- Job: finishes the small operating panel on a soldering robot's painted steel front, round a two-digit display and two keys.
- Datum: centre of the display's window; x right, y up the panel.
- Window in the steel: 21 x 16.8 mm.
- Keys: round caps of 8.8 mm at (16.5, ±5.5), which move in and out through 9.4 mm holes.
- Four standoffs end flush in the steel, 4.2 mm across, at (-20, ±14.5) and (21, ±14.5). They should not be seen.
- Room: the flat runs from 23 mm below the datum to 24 above. A lamp's rim begins 32 mm to the right.
- Surroundings: flux fumes, fingers, wiping with alcohol.
- Yearly need: 300.

PET stands alcohol and flux, and at 0.5 mm it lies flat. It must be opaque grey, as clear PET would show the standoffs' ends. It is glued on, so it needs no holes of its own for fixing.

The outline is 52 x 39 mm with 3 mm corners. That covers every standoff with at least 2.9 mm to spare, enough for the glue to seal round them, and stays 6 mm from the lamp's rim.

The window and the two key holes repeat the sizes in the steel. The caps keep 0.3 mm all round, so a film glued slightly off centre doesn't pinch them.

A laser cuts outline and openings in one pass. For 300 a year that saves a cutting die.

The model, in CadQuery:

```python
"""Panel film."""

import cadquery as cq

FILM_X = (-229, -177)
FILM_S = (6, 45)
DIGITS = (-203, 25.5)
KEYS = [(-186.5, s) for s in (20, 31)]
DIGITS_WINDOW = (21, 16.8)

window = cq.Workplane("XY").rect(*DIGITS_WINDOW).extrude(0.5).edges("|Z").fillet(0.5)

film = (
    cq.Workplane("XY")
    .center(sum(FILM_X) / 2 - DIGITS[0], sum(FILM_S) / 2 - DIGITS[1])
    .rect(FILM_X[1] - FILM_X[0], FILM_S[1] - FILM_S[0])
    .extrude(0.5)
    .edges("|Z")
    .fillet(3)
    .cut(window)
)

# Laser-cut holes.
keys = (
    cq.Workplane("XY")
    .pushPoints([(x - DIGITS[0], s - DIGITS[1]) for x, s in KEYS])
    .circle(9.4 / 2)
    .extrude(0.5)
)

result = film.cut(keys)
```
